A satellite antenna stands on a short mast above one arm of a drone. This part fixes the mast to the arm. Heights are from the arm's axis.
- The arm is a level tube, 35 mm across with a 1 mm wall; it may not be drilled.
- Along the arm, 100 mm are free. The arm's inner end is open until the arm is fitted to the hub, so the foot can be slid on there first.
- The mast is an upright tube of 8 mm. An M3 screw crosses it 10 mm above its lower end, square to the arm.
- The mast's lower end should stand 20 to 30 mm up.
- The antenna weighs 45 g, with its middle about 100 mm above the mast's lower end. Landings shake it with 8 g.
- A compass sits in the antenna, so steel nearby is to be kept to small stainless screws.
- The mast must be removable with the foot left in place.
- 300 a year, outdoors.

The load is small: 45 g at 8 g is 3.5 N. Shape and tooling cost matter more. At 300 a year, printing in PA12 powder makes ring, socket and lugs in one piece without a mould, and nylon does not disturb the compass.

A ring, 16 mm wide with a 35.1 mm bore, goes round the arm, so the tube needs no hole. Its wall is about 3.5 mm. Below, it ends in two lugs with a 1.5 mm slit between them, and one M3 screw at 26 mm below the axis draws them together.

On top stands a socket, 14 mm across, with an 8.2 mm bore. The bore starts 22 mm up, on a floor, and is 22 mm deep to keep the mast upright. A 3.4 mm cross hole at 32 mm meets the hole in the mast, so that one screw holds it and sets its direction.

A 3 mm drain runs right through the socket, along the arm and 22.7 mm up. Without it, rain that creeps in beside the mast would stand about 8 mm deep on the floor, up to the cross hole, and corrode the mast's end. The drain cuts 0.8 mm into the floor and so empties the mast's inside too; it stays 0.2 mm above the ring, which is left whole.

The part in build123d (millimetres):

```python
"""Mast foot."""

import math
from build123d import *

SLIT = 1.5
INNER_D = 35
MAST_D = 8
MAST_SEAT = 22
MAST_BOLT = 10
CLEAR = {3: 3.4, 4: 4.5}
UP = (Align.CENTER, Align.CENTER, Align.MIN)
CUT = Mode.SUBTRACT


def tan(angle):
    return math.tan(math.radians(angle))


def rod(d, start, end, mode=Mode.ADD, draft=0):
    """A round feature from start to end, which narrows on its way by the draft."""
    way = Vector(end) - Vector(start)
    with Locations(Plane(start, z_dir=way)):
        if draft:
            Cone(d / 2, d / 2 - way.length * tan(draft), way.length, align=UP, mode=mode)
        else:
            Cylinder(d / 2, way.length, align=UP, mode=mode)


def block(xs, ys, zs, mode=Mode.ADD):
    with Locations(tuple(sum(v) / 2 for v in (xs, ys, zs))):
        Box(*(abs(b - a) for a, b in (xs, ys, zs)), mode=mode)


with BuildPart() as foot:
    rod(INNER_D + 7, (-8, 0, 0), (8, 0, 0))
    rod(MAST_D + 6, (0, 0, 0), (0, 0, MAST_SEAT + 22))
    block((-8, 8), (-5, 5), (-31, 0))
    rod(INNER_D + 0.1, (-8, 0, 0), (8, 0, 0), CUT)
    rod(MAST_D + 0.2, (0, 0, MAST_SEAT), (0, 0, MAST_SEAT + 22), CUT)
    block((-8, 8), (-SLIT / 2, SLIT / 2), (-31, 0), CUT)
    for z in (-26, MAST_SEAT + MAST_BOLT):
        rod(CLEAR[3], (0, -8, z), (0, 8, z), CUT)
    rod(3, (-8, 0, MAST_SEAT + 0.7), (8, 0, MAST_SEAT + 0.7), CUT)  # drain, which passes under the mast's end

result = foot.part
```
